The weather cover of an outdoor robot's tub. Datum: middle of its rim, y along the robot with its front toward -y, heights above the rim.

- The rim closes on a foam-edged ring, 694 x 334 mm, 346 wide in the middle.
- Leads under the middle reach 48 mm high.
- Plates for a camera head and a mast lie 83 mm up at y ±200. Each needs a 70 mm cable opening and four M6 screws at ±86, ±34.
- Four side handles at y ±200: feet 80 mm apart, 26 mm up; one M5 above, at 64.
- Steel bridges inside carry plates and handles.
- Fourteen level sonars in 36 mm tubes: five at each end, 42 mm up; two a side, 31 mm up at y ±78.
- Eight air vents, 24 mm apart, 72 mm up, each with a 16 mm water-repellent membrane stuck behind it.
- Nose: three M4, 65 mm apart, 16 mm up.
- Sun, hose water; little tooling money; 300 a year.

At 300 a year a single forming tool suits the budget, and an injection mould of this size does not. I vacuum-form ASA, which stands sunlight, to a wall of about 3 mm over a raised tool.

The tool has to leave in one direction. Two humps therefore carry the plates, and all their sides lean 40°. The waist between them leans about 22° at its sides and 5° at its ends, and is 61 mm high, which leaves 10 mm over the leads. Edges are rounded by 10 mm on the sides and 6 mm on top. Sheet does not draw into a sharp valley. Where the humps meet the waist the tool therefore has a radius of 6 mm, which leaves about 3 mm on the shell's outside.

Level sonar recesses would need slides in the tool. The shell has plain 36.2 mm holes instead, drilled in a jig after trimming, and separate tubes go in.

Plastic creeps under a tight screw. The holes for plates and handles are 14.2 mm wide, so that metal spacers can pass the clamping force to the bridges. The rim is trimmed flat and overlaps the ring from outside.

The model, in build123d:

```python
"""Shell."""

from math import atan, atan2, cos, degrees, hypot, radians, sin, tan
from build123d import *

CLEAR = {3: 3.4, 4: 4.5, 5: 5.5, 6: 6.6, 8: 9, 10: 11}


def grid(x, y, centre=(0, 0)):
    """Four places, x and y to each side of the centre."""
    return [(centre[0] + i * x, centre[1] + j * y) for i in (-1, 1) for j in (-1, 1)]


def pair(x, y):
    return [(-x, y), (x, y)]


SHELL_H = 82
SHELL_T = 3
SHELL_LEAN = 40
SHELL_EDGE_R = 6
SHELL_CORNER_R = 10
VALLEY_R = 3  # outside, where the humps meet the waist; the tool has the wall more
SHELL_W, SHELL_L, NOSE_W, SHOULDER_Y, HUMP_TOP_Y = 175, 355, 118, 280, 134
WAIST_W, WAIST_TOP_W, WAIST_L, WAIST_TOP_L, WAIST_H = 180, 155, 129, 124, 61
LEAN = tan(radians(SHELL_LEAN))
WAIST_LEAN = degrees(atan((WAIST_W - WAIST_TOP_W) / WAIST_H))
HUMP_Y = 200  # axes of the camera head and the mast, from the shell's middle
PLATE_SCREWS = grid(86, 34)
DECK_HOLE = 70
SLEEVE_HOLE = 36.2
SONAR_H, SONAR_PITCH, SIDE_SONAR_H, SIDE_SONAR_Y = 42, 65, 31, 78
HANDLE_SPAN = 80
HANDLE_H = 26
FACET_SCREW_H = 64
NOSE_SCREW_H, NOSE_SCREWS = 16, [(k * SONAR_PITCH, 0) for k in (-1, 0, 1)]
SHELL_SPACER_HOLE = 14.2
VENT_RISE = 72
VENT_PITCH = 24
VENT_COUNT = 8
VENT_HOLE = 10
CUT = Mode.SUBTRACT
LOW = (Align.CENTER, Align.CENTER, Align.MIN)


def bosses(d, zs, at=((0, 0),), on=Plane.XY, mode=Mode.ADD):
    with Locations(*[Location(on) * Pos(x, y, min(zs)) for x, y in at]):
        Cylinder(d / 2, abs(zs[1] - zs[0]), align=LOW, mode=mode)


def holes(d, zs, at=((0, 0),), on=Plane.XY):
    bosses(d, zs, at, on, CUT)


def chamfered(points):
    """A closed outline; a third number on a point is the chamfer of that corner."""
    out = []
    for before, p, after in zip(points[-1:] + points[:-1], points, points[1:] + points[:1]):
        here = Vector(*p[:2])
        out += [here + (Vector(*q[:2]) - here).normalized() * p[2] for q in (before, after)] if len(p) > 2 else [here]
    return [(v.X, v.Y) for v in out]


def outline(points, r=0):
    with BuildSketch() as s:
        with BuildLine():
            Polyline(*chamfered(points), close=True)
        make_face()
        if r:
            fillet(s.vertices(), r)
    return s.sketch


def prism(sketch, zs, on=Plane.XY, mode=Mode.ADD):
    extrude(on.offset(zs[0]) * sketch, amount=zs[1] - zs[0], dir=on.z_dir, mode=mode)


def beside(points, d, closed=True):
    """The line that runs d to the left of the points, with sharp corners."""
    p = [Vector(*q) for q in points]
    normals = [(b - a).normalized().rotate(Axis.Z, 90) for a, b in zip(p, p[1:] + p[:1])]
    pairs = zip(normals[-1:] + normals[:-1], normals) if closed else zip(normals[:1] + normals[:-1], normals[:-1] + normals[-2:-1])
    return [((v := q + (m + n) * (d / (1 + m.dot(n)))).X, v.Y) for q, (m, n) in zip(p, pairs)]


def facing(origin, x_dir, z_dir):
    return Plane(origin, x_dir, z_dir)


def shifted(points, by):
    return [(x + by[0], y + by[1]) for x, y in points]


def hump_line():
    """The front hump's outline at the rim."""
    inner = SHELL_H * LEAN - HUMP_TOP_Y
    return [(NOSE_W, -SHELL_L), (SHELL_W, -SHOULDER_Y), (SHELL_W, inner), (-SHELL_W, inner), (-SHELL_W, -SHOULDER_Y), (-NOSE_W, -SHELL_L)]


def shell_body(wall=0, below=1):
    """Both humps and the waist as one solid, less a wall, and carried on just below the rim: 10 down, the valleys have no room for their radius."""
    with BuildPart() as hump:
        with BuildSketch(Plane.XY.offset(-below)):
            add(outline(beside(hump_line(), wall / cos(radians(SHELL_LEAN)) - below * LEAN)))
        extrude(amount=SHELL_H - wall + below, taper=SHELL_LEAN)
        fillet([e for e in hump.edges() if 0 < e.center().Z < SHELL_H - SHELL_EDGE_R], SHELL_CORNER_R - wall)
        fillet(hump.faces().sort_by(Axis.Z)[-1].edges(), SHELL_EDGE_R - wall)
    with BuildPart() as waist:
        for on, foot, top, mode in ((Plane.XZ, WAIST_W, WAIST_TOP_W, Mode.ADD), (Plane.YZ, WAIST_L, WAIST_TOP_L, Mode.INTERSECT)):
            slope = (foot - top) / WAIST_H
            side = [(foot - z * slope - wall * hypot(1, slope), z) for z in (-below, WAIST_H - wall)]
            prism(outline(side + [(-a, z) for a, z in side[::-1]]), (-SHELL_L, SHELL_L), on, mode)
        fillet([e for e in waist.edges() if 0 < e.center().Z < WAIST_H - SHELL_EDGE_R], SHELL_CORNER_R - wall)
        fillet(waist.faces().sort_by(Axis.Z)[-1].edges(), SHELL_EDGE_R - wall)
    with BuildPart() as p:
        add([hump.part, hump.part.rotate(Axis.Z, 180), waist.part])
        # from the straight valleys across the waist's top the radius runs on round the humps and down to the rim
        fillet([e for e in p.edges() if abs(e.center().X) < 1 and abs(e.center().Z - WAIST_H + wall) < 0.01], VALLEY_R + wall)
    return p.part


def level_plane(x, y, z, heading):
    """An upright plane that looks toward a heading (0 is -y, 90 is +x), with y up."""
    return facing((x, y, z), (cos(radians(heading)), sin(radians(heading)), 0), (sin(radians(heading)), -cos(radians(heading)), 0))


def turned_round(plane):
    return Plane(Rot(0, 0, 180) * Location(plane))


def sonar_planes():
    """Where the sonars' axes leave the humps: five ahead, five behind."""
    (nose_w, nose_y), (side_x, side_y) = beside(hump_line(), SONAR_H * LEAN)[:2]
    heading = degrees(atan2(SHELL_L - SHOULDER_Y, SHELL_W - NOSE_W))
    corner = [level_plane(s * (nose_w + side_x) / 2, (nose_y + side_y) / 2, SONAR_H, s * heading) for s in (-1, 1)]
    ahead = [corner[0], *[level_plane(k * SONAR_PITCH, nose_y, SONAR_H, 0) for k in (-1, 0, 1)], corner[1]]
    return ahead + [turned_round(plane) for plane in ahead]  # the rear five


def side_sonar_planes():
    x = WAIST_W - SIDE_SONAR_H * tan(radians(WAIST_LEAN))
    return [level_plane(s * x, y, SIDE_SONAR_H, s * 90) for s in (-1, 1) for y in (-SIDE_SONAR_Y, SIDE_SONAR_Y)]


def facet(side, y, h):
    """The plane of a hump's side facet, h above the rim; z points out and x along the robot."""
    return facing((side * (SHELL_W - h * LEAN), y, h), (0, side, 0), (side * cos(radians(SHELL_LEAN)), 0, sin(radians(SHELL_LEAN))))


def facets(h):
    return [facet(side, y, h) for y in (-HUMP_Y, HUMP_Y) for side in (-1, 1)]


def vent_plane():
    """The rear hump's forward face."""
    return facing((0, HUMP_TOP_Y - (SHELL_H - VENT_RISE) * LEAN, VENT_RISE), (1, 0, 0), (0, -cos(radians(SHELL_LEAN)), sin(radians(SHELL_LEAN))))


def nose_plane():
    """The front hump's forward face, at its three screws."""
    return facing((0, NOSE_SCREW_H * LEAN - SHELL_L, NOSE_SCREW_H), (1, 0, 0), vent_plane().z_dir)


HANDLE_FEET = pair(HANDLE_SPAN / 2, 0)
VENTS = [((k - (VENT_COUNT - 1) / 2) * VENT_PITCH, 0) for k in range(VENT_COUNT)]

with BuildPart() as p:
    add(shell_body())
    add(shell_body(SHELL_T, 2), mode=CUT)
    split(bisect_by=Plane.XY)
    for plane in sonar_planes() + side_sonar_planes():
        holes(SLEEVE_HOLE, (-22, 20), on=plane)
    for plane in facets(HANDLE_H):
        holes(SHELL_SPACER_HOLE, (-5, 1), HANDLE_FEET, plane)
    for plane in facets(FACET_SCREW_H):
        holes(CLEAR[5], (-5, 1), on=plane)
    for y in (-HUMP_Y, HUMP_Y):
        holes(DECK_HOLE, (SHELL_H - 5, SHELL_H), [(0, y)])
        holes(SHELL_SPACER_HOLE, (SHELL_H - 5, SHELL_H), shifted(PLATE_SCREWS, (0, y)))
    holes(VENT_HOLE, (-5, 1), VENTS, vent_plane())
    holes(CLEAR[4], (-5, 1), NOSE_SCREWS, nose_plane())

result = p.part
```
